This is the cover of a fibre splice tray, 20,000 a year. It slides on lengthwise by hand, at under 40 N, and must not lift or fall off.

Datum: the stud's axis for x, the tray's centre line for y, the top of the tray's lips for z. Cover the tray from x = −141 to 141. Its side walls are 96.3 mm apart outside at z = −2. Below that they lean in at 10°, to 95.3 mm at z = −5. At that level each wall has a dimple, 2.6 mm wide and 0.55 mm high, at x = −137.5, and one 0.35 mm high at x = 112.5. Their paint is 0.06 mm thick.

The housing's M6 or 1/4 in stud passes at y = 11.5 through a boss whose flat top is 9.3 mm across, at z = 0. The tray goes over the stud with its cover already on. The next tray's boss, 9 mm wide, presses down with 1 kN.

Room: 99.5 mm wide, up to z = 1.3. Damp air, −20 to 70 °C. Keep it light.

The cover must hold on to walls that lean, in very little height. I make it a channel of 0.8 mm aluminium 5052-H32, 282 × 99 × 9 mm, with flanges leaning in 10° to match. They run 0.4 mm from the walls, or 0.28 mm once both sides are painted, and reach under the widest part of the tray by 0.63 mm a side. It can slide but not lift.

A 2.5 mm hole near one end of each flange takes the high dimple. That dimple springs the flange by 0.55 − 0.28 = 0.27 mm before it clicks in. The release force is to be tested.

The 7.5 mm stud hole lies off the centre line, so the cover fits only one way round. The clamp load bears hardest on top, on a ring of 7.5 to 9.0 mm, 19.4 mm²: 51 MPa, well below yield.

At this volume a progressive die pays. Cam punches close the flanges past square. The cover is brushed and powder coated, and hangs by the flange holes.

The model, in CadQuery:

```python
"""Cover. Flanges up, as it leaves the die.

Against the brief it is turned over about the y axis, so x and z run the other way.
x = 0 is still the stud's axis, but z = 0 is the outside of the cover's top.
"""

from math import cos, radians, sin
import cadquery as cq

T = 0.8
BEND_R = 1.2  # inside
NOTCH_R = 0.6
LEAN = 10  # of the base's walls and the cover's flanges: the dovetail that the cover slides on
LENGTH = 297
HOOK_IN = 15
BOSS_X, BOSS_Y = 7.5, 11.5
COVER_L, COVER_W, COVER_H = LENGTH - HOOK_IN, 99, 9
CLICK_D, CLICK_IN, CLICK_DOWN = 2.5, 3.5, 3  # a hole in each flange, for a dimple of the base; it hangs by them for coating
STUD_HOLE = 7.5  # over the boss, for the same stud
BEND_OUT = BEND_R + T
SKIRT_LEG = (COVER_H - BEND_OUT * (1 + sin(radians(LEAN)))) / cos(radians(LEAN))
SKIRT_Y = COVER_W / 2 - BEND_OUT
COVER_X = (LENGTH - COVER_L) / 2


def flange(width, angle, straight, corner):
    """Sheet that starts at the origin along +y and bends up."""
    a = radians(angle)

    def on_bend(radius, turn):
        return radius * sin(turn), BEND_OUT - radius * cos(turn)

    return (
        cq.Workplane("YZ")
        .moveTo(0, 0)
        .threePointArc(on_bend(BEND_OUT, a / 2), on_bend(BEND_OUT, a))
        .line(straight * cos(a), straight * sin(a))
        .line(-T * sin(a), T * cos(a))
        .lineTo(*on_bend(BEND_R, a))
        .threePointArc(on_bend(BEND_R, a / 2), (0, T))
        .close()
        .extrude(width / 2, both=True)
        .faces(">Z")
        .edges("not |X")
        .fillet(corner)
    )


def on_flange(x, lean, along):
    """On the outside of a flange whose bend begins at y = 0, with z outward."""
    c, s = cos(radians(lean)), sin(radians(lean))
    origin = (x, BEND_OUT * c - along * s, BEND_OUT * (1 + s) + along * c)
    return cq.Plane(origin=origin, xDir=(1, 0, 0), normal=(0, c, s))


click_hole = (
    cq.Workplane(on_flange(COVER_L / 2 - CLICK_IN, LEAN, SKIRT_LEG - CLICK_DOWN))
    .circle(CLICK_D / 2)
    .extrude(2 * T, both=True)
)
skirt = (
    flange(COVER_L, 90 + LEAN, SKIRT_LEG, NOTCH_R)
    .cut(click_hole)
    .translate((0, SKIRT_Y, 0))
)

cover = (
    cq.Workplane("XY")
    .rect(COVER_L, 2 * SKIRT_Y)
    .moveTo(COVER_X - BOSS_X, BOSS_Y)
    .circle(STUD_HOLE / 2)
    .extrude(T)
    .union(skirt)
    .union(skirt.mirror("XZ"))
)

result = cover
```
